Twelve small spouts on each laboratory filtration manifold, nine on lids and three on valves, are closed by this one piece, so 18,000 are needed a year. With the spout's foot as datum, each spout is 7.2 mm across there and tapers to 6.8 mm at its tip, 9 mm up; round the foot is a flat at least 9.5 mm across. The piece must keep dust out and hold 85 kPa of vacuum on the valves, yet pull off with gloved fingers well below the 14 N at which a lid lifts from its funnel. It is steamed at 121 °C and rinsed with ethanol.

Pull-off force decides the inside. If the whole bore gripped the spout, the cap would pull hard, so only a band in the first 3 mm does. Its 6.8 mm mouth stretches by 0.4 mm over the spout's foot. Above the band the bore is slightly wider than the spout, and it ends at 9.5 mm, half a millimetre above the tip, so the cap always reaches the foot. I estimate a pull of 6 N, still to be tested.

Silicone stretches this far, stands the steam and seals on a plain taper. At 18,000 a year it is injection moulded.

The outside is about 10.5 mm across, which gives the band a wall of some 1.8 mm. A 13 mm head on top, about 3 mm high, gives fingers an edge to pull on. The cap is 12 mm tall, and its mouth is chamfered to find the spout.

CAD program (CadQuery, mm):

```python
"""Cap."""

import cadquery as cq

CAP_D, CAP_H, CAP_HEAD_D, CAP_HEAD_H = 10.5, 12, 13, 3
SPOUT_D, SPOUT_TIP, SPOUT_L = 7.2, 6.8, 9
CAP_GRIP, CAP_BAND = 0.4, 3  # only a band at the cap's mouth grips and seals

mouth, floor, neck = (SPOUT_D - CAP_GRIP) / 2, SPOUT_TIP / 2 + 0.05, CAP_H - CAP_HEAD_H
cap = (
    cq.Workplane("XZ")
    .polyline([
        (mouth + 0.5, 0), (CAP_D / 2 - 0.1, 0), (CAP_D / 2 + 0.1, neck - 0.8),
        (CAP_HEAD_D / 2 - 0.1, neck + 0.4), (CAP_HEAD_D / 2, CAP_H - 0.8),
        (CAP_HEAD_D / 2 - 0.8, CAP_H), (0, CAP_H), (0, SPOUT_L + 0.5), (floor, SPOUT_L + 0.5),
        (SPOUT_D / 2, CAP_BAND + 0.5), (mouth, CAP_BAND), (mouth, 0.6),
    ])
    .close()
    .revolve(360, (0, 0, 0), (0, 1, 0))
    .edges(cq.selectors.NearestToPointSelector((0, 0, SPOUT_L + 0.5)))
    .fillet(0.4)
)

result = cap
```
